- The driven, inboard half of the moving surface on each fin of a survey drone's V-tail. One shape should serve both fins: 120 a year.
- Datum: hinge axis at the fin's root rib; mm outward and aft.
- Hinge: a 2 mm rod, swept 9.2° aft, through the whole surface. Swing ±22° in a round cove of radius 4.8.
- The fin's trailing edge lies 41 behind the hinge at the datum and 38 behind it at 110 out.
- Drive horn: its flat tang, 3.6 thick, goes through the surface at 52.5 out, from 6 to 14 aft of the hinge. The servo puts up to 0.25 N·m into it.
- A fixed hinge knuckle, 22 long, is centred 112 out.
- Outer half: joined at 110 out, and tied by a 2 mm rod that lies 16 aft, parallel to the hinge, and reaches 23 into this piece.
- Outdoors.

All the servo's torque enters through one slot, so the shape grows from there. The horn's tang passes right through a slot of 3.8 × 8.2 mm, lined with walls about 1 mm thick. They spread the 0.25 N·m into both flanks instead of tearing one thin skin.

The rest is a closed shell of 0.8 mm sintered PA12, stiff in twist and light behind the hinge. It is symmetric about its own plane, so the same piece fits left and right.

The nose has a radius of 4.2 mm about the hinge and keeps 0.6 mm from the cove through the full swing. The inboard end stops 1.2 mm short of the root rib. The outer end is notched for its share of the knuckle, with 0.4 mm to spare.

There the wall thickens to 1 mm for bonding, and the tie rod enters its own sleeve, so the joint does not rely on adhesive alone. Both sleeves have 2.2 mm bores and a 1.2 mm slot to let the powder out.

The model, in CadQuery:

```python
"""Inner ruddervator.

x runs outward, y aft and z square to the fin's plane. The brief's datum, on the hinge axis at the root rib's outer face, lies at x = 3, y = 131.5, z = 0.
"""

import math
import cadquery as cq

WALL = 0.8  # sintered nylon
POWDER_SLOT = 1.2  # along each long thin sleeve, to let the powder out
RIB = 0.9
SEAM_WALL = 1.0
EDGE_R = 0.6  # trailing edges
BOND = 0.1  # room for adhesive
SLIDE = 0.2  # on diameter, round rods and tubes
LEAD_IN = 0.5  # chamfer of a rod's end and of the mouth of its bore
FLAP_GAP = 1.2
HINGE_D, COVE_GAP = 2, 0.6
HORN_T = 3.6
# Each line is (y at x = 0, sweep)
TRAILING = (172, 7.5)
HINGE = (131, 9.2)
FLAP_ROD = (147, 9.2)  # the rod that ties the flap's segments
FLAP_NOSE = 4.2  # radius of the control surface's round nose
HORN_X = 55.5
ROOT_RIB_T = 3
FIN_SEAM = 113
FIN_KNUCKLE = (115, 22)
FIN_TIE_X = (90, 136)


def swept(line, x):
    return line[0] + x * math.tan(math.radians(line[1]))


def frame(line, x):
    """A plane square to the line, with its x aft, its y up and its normal outward."""
    c, s = math.cos(math.radians(line[1])), math.sin(math.radians(line[1]))
    return cq.Plane(origin=(x, swept(line, x), 0), xDir=(-s, c, 0), normal=(c, s, 0))


def block(line, x, half, y):
    """A tall box about a station of the line, between limits in y."""
    return (
        cq.Workplane(frame(line, x))
        .moveTo(sum(y) / 2, 0)
        .rect(y[1] - y[0], 40)
        .extrude(half, both=True)
    )


def cone(plane, start, way, r1, r2, length):
    """A cone on the plane's axis, which begins at start and runs outward (1) or inward (-1)."""
    return cq.Workplane(
        obj=cq.Solid.makeCone(r1, r2, length, plane.toWorldCoords((0, 0, start)), plane.zDir * way)
    )


def lead_in(plane, start, way, d, size=LEAD_IN):
    """Chamfers the mouth of a bore."""
    return cone(plane, start - way * size, way, d / 2 + 2 * size, d / 2 - size, 3 * size)


def flap_section(x, inset=0):
    """A round nose about the hinge and flat flanks to the trailing edge."""
    nose, tail = swept(HINGE, x), swept(TRAILING, x) - EDGE_R
    lean, big, small = (FLAP_NOSE - EDGE_R) / (tail - nose), FLAP_NOSE - inset, EDGE_R
    if inset:
        small = 0.35
        tail -= (inset + small - EDGE_R) / lean
    rise = math.sqrt(1 - lean**2)
    return (
        cq.Workplane("YZ", origin=(x, 0, 0))
        .moveTo(nose + lean * big, rise * big)
        .threePointArc((nose - big, 0), (nose + lean * big, -rise * big))
        .lineTo(tail + lean * small, -rise * small)
        .threePointArc((tail + small, 0), (tail + lean * small, rise * small))
        .close()
        .val()
    )


def loft(stations):
    return cq.Workplane(obj=cq.Solid.makeLoft([flap_section(*s) for s in stations], True))


rib = ROOT_RIB_T + FLAP_GAP
mouth = FIN_SEAM
notch_x, notch_length = FIN_KNUCKLE
notch_half = notch_length / 2 + 0.4
tie = FIN_TIE_X

depth, bore = FLAP_NOSE + COVE_GAP, HINGE_D + SLIDE
sleeve, pin_run, tie_run = bore + 2 * WALL, mouth - rib + 20, tie[1] - tie[0] + 10
hinge = cq.Workplane(frame(HINGE, rib - 10))
rod = cq.Workplane(frame(FLAP_ROD, tie[0] - 5))

# Sleeves for the hinge pin and the tie rod, each with its powder slot
pin_sleeve = (
    hinge.moveTo(-5, 0).rect(10, WALL).extrude(pin_run)
    .union(hinge.circle(sleeve / 2).extrude(pin_run))
    .cut(hinge.moveTo(sleeve / 2, 0).rect(sleeve, POWDER_SLOT).extrude(pin_run))
)
tie_sleeve = (
    rod.rect(sleeve + 0.04, 20).extrude(tie_run)
    .cut(rod.moveTo(sleeve / 2, 0).rect(sleeve, POWDER_SLOT).extrude(tie_run))
)

# The room inside the skin, which is open at the mouth
room = (
    loft([
        (rib + RIB, WALL),
        (mouth - (2 * SEAM_WALL + 0.1), WALL),
        (mouth - (SEAM_WALL - 0.1), SEAM_WALL),
        (mouth + 1, SEAM_WALL),
    ])
    .cut(pin_sleeve)
    .cut(tie_sleeve)
    # a bell on the mouth of the thin sleeve, which carries its lead-in
    .cut(cone(frame(FLAP_ROD, mouth), 1.2, -1, sleeve / 2 + 1.1, sleeve / 2 - 0.1, 3.6))
    .cut(block(HINGE, notch_x, notch_half + RIB, (-20, depth + WALL)))
    .cut(block(HINGE, HORN_X, HORN_T / 2 + 1, (5, 15)))
)

segment = (
    loft([(rib,), (mouth,)])
    .cut(room)
    .cut(block(HINGE, notch_x, notch_half, (-20, depth)))
    .cut(block(HINGE, HORN_X, HORN_T / 2 + BOND, (6 - BOND, 14 + BOND)))
    .cut(hinge.circle(bore / 2).extrude(pin_run))
    .cut(rod.circle(bore / 2).extrude(tie_run))
    .cut(lead_in(frame(HINGE, rib), 0, 1, bore))
    .cut(lead_in(frame(FLAP_ROD, mouth), 0, -1, bore))
    .cut(lead_in(frame(HINGE, notch_x), -notch_half, -1, bore))
)

result = segment
```
